A vehicle wheel is held by eight screws deep in its hub, and needs a cover that keeps dirt off them. Mechanics take it off whenever they remove the wheel, so it should need no screws of its own.

- Bore in the wheel's outer plate: 114 mm, with a lead-in cone 1.5 mm long at 20 degrees a side.
- The bore opens in the floor of a recess 2 mm deep and 164 mm across. The cover must not stand out of the recess.
- Counterbored screw holes in the recess floor leave a free circle of 123 mm.
- Inside the bore, the hub screws' heads come to 8 mm below the recess floor, within 56 mm diameter. The hub's web lies at 14 mm.
- Air behind the cover can escape through a vent.
- It turns at 107 rpm and gets knocks and wet mopping. 300 a year.

With no screws allowed, an O-ring both seals and holds the cap. A 110 x 2 mm ring sits in a groove with a 110.4 mm root, which leaves 1.8 mm to the bore and squeezes the cord by 10%. The bore's cone closes the ring as the cap is pushed in. The groove's outer edges are drawn sharp and can nick the ring, so they must be rounded by 0.1 to 0.2 mm.

The skirt is 8 mm long and 113.84 mm across, so it enters freely. It is hollowed to 106 mm, which clears the screw heads and still leaves 2.2 mm under the groove.

The face is 2 mm thick and lies flush with the plate. Under its 120 mm rim, a step of 117 mm and 1 mm high rests on the recess floor. That leaves a slot all round for a blade to prise the cap off.

It is turned from a slice of 6061 bar. At 300 a year, a mould for a plastic cap would be hard to pay back.

The part in CadQuery (millimetres):

```python
"""Hub cap. Z points out of the wheel, from the inner end of the skirt; the recess floor is at z = 8."""

import cadquery as cq

SPIGOT_PLAY = 0.08
CAP_GLAND = 1.8
CAP_GROOVE = 2.7
DRUM_BORE = 114
CAP_D, CAP_T, CAP_SKIRT, CAP_WALL, CAP_GROOVE_FROM = 120, 2, 8, 4, 2.5
CAP_PRISE = (117, 1)                            # a step under the rim takes a blade

edge = 0.3              # lead-in chamfer on the steps' sharp corners; the edges of the groove have none
length = CAP_SKIRT + CAP_T
spigot = DRUM_BORE / 2 - SPIGOT_PLAY
bore = DRUM_BORE / 2 - CAP_WALL
root = DRUM_BORE / 2 - CAP_GLAND
prise, prise_to = CAP_PRISE[0] / 2, CAP_SKIRT + CAP_PRISE[1]
rim = CAP_D / 2

# The half section, to be revolved about Z.
section = [
    (0, CAP_SKIRT),
    (bore, CAP_SKIRT),
    (bore, edge),
    (bore + edge, 0),
    (spigot - edge, 0),
    (spigot, edge),
    (spigot, CAP_GROOVE_FROM),
    (root, CAP_GROOVE_FROM),
    (root, CAP_GROOVE_FROM + CAP_GROOVE),
    (spigot, CAP_GROOVE_FROM + CAP_GROOVE),
    (spigot, CAP_SKIRT),
    (prise - edge, CAP_SKIRT),
    (prise, CAP_SKIRT + edge),
    (prise, prise_to),
    (rim - edge, prise_to),
    (rim, prise_to + edge),
    (rim, length - edge),
    (rim - edge, length),
    (0, length),
]

cap = cq.Workplane("XZ").polyline(section).close().revolve(360, (0, 0), (0, 1))

result = cap
```
